- Carries a rubber track belt of a 410 kg crawler on its inner face.
- Belt: 180 wide. Measured from its middle plane, a row of guide teeth stands from 13 to 27 on each side, 20 high.
- The axle's centre is 38 from the belt's inner face.
- Axle: fixed, 19.95 diameter. Thrust washers at its ends leave 99 between them.
- At each end go a plain bush (23 outside, 15 deep, flange 30 × 1.5) and a lip seal (35 × 7) over the flange. Grease fills the room between.
- Load: up to 2.5 kN, half the laden robot on one roller. Speed: 63 rpm.
- Works under corrosive digester liquor with sand.
- 300 a year.

The belt may only be touched outside its guide teeth, so the roller becomes two treads with a waist between them. The treads are 76 across, twice the 38 to the axle, and 21 wide each. The waist is 56 long and 32 across. That clears the teeth by 1 at the sides and 2 at their tips, and leaves 4.5 of wall round the 23 bore.

Each end has a recess of 35 × 9, which takes the bush's flange and the seal with 0.5 to spare. Of each bush's 15 mm, 12 lie under the tread, where the load comes in. At 98 long the roller has 1 of end float.

It is a round piece with bored seats, so it is turned from 316 bar, which stands the liquor. One end is finished before parting off, and the other is then faced and bored for its seal. The treads' outer edges have 2 mm chamfers, so they don't cut the belt. Their inner edges press on the belt just 1 from the guide teeth, and if sharp would cut into these when the belt is pushed sideways, so they have 1 mm chamfers.

The model, in CadQuery:

```python
"""Roller."""

import cadquery as cq

BUSH = {20: (23, 16.5, 30, 1.5), 25: (28, 16.5, 35, 1.5), 30: (34, 26, 42, 2)}  # outside, length, flange, its thickness
LIP_SEAL = {20: (35, 7), 25: (40, 7), 50: (72, 8)}  # DIN 3760: outside, width
GUIDE_GAP = 26
GUIDE_W = 14
ROLLER_D, ROLLER_W, ROLLER_WAIST, ROLLER_AXLE = 76, 98, 32, 20
SEAL_RECESS = 9


def wheel_bore(wheel, axle):
    """Cut a wheel's bore: a bush and a lip seal at each end, with grease between."""
    return (
        wheel.faces(">Z").workplane().hole(BUSH[axle][0])
        .faces(">Z").workplane().hole(LIP_SEAL[axle][0], SEAL_RECESS)
        .faces("<Z").workplane().hole(LIP_SEAL[axle][0], SEAL_RECESS)
        .edges(cq.selectors.RadiusNthSelector(0)).chamfer(0.5)
        .faces("<Z or >Z").edges(cq.selectors.RadiusNthSelector(0)).chamfer(0.5)
    )


def make_roller():
    end, waist = ROLLER_W / 2, GUIDE_GAP / 2 + GUIDE_W + 1
    rim = (
        cq.Workplane("XY", origin=(0, 0, waist))
        .circle(ROLLER_D / 2)
        .extrude(end - waist)
        .faces(">Z").chamfer(2)
        .faces("<Z").chamfer(1)
    )
    roller = (
        cq.Workplane("XY")
        .circle(ROLLER_WAIST / 2)
        .extrude(waist, both=True)
        .union(rim)
        .union(rim.mirror("XY"))
    )
    return wheel_bore(roller, ROLLER_AXLE)


result = make_roller()
```
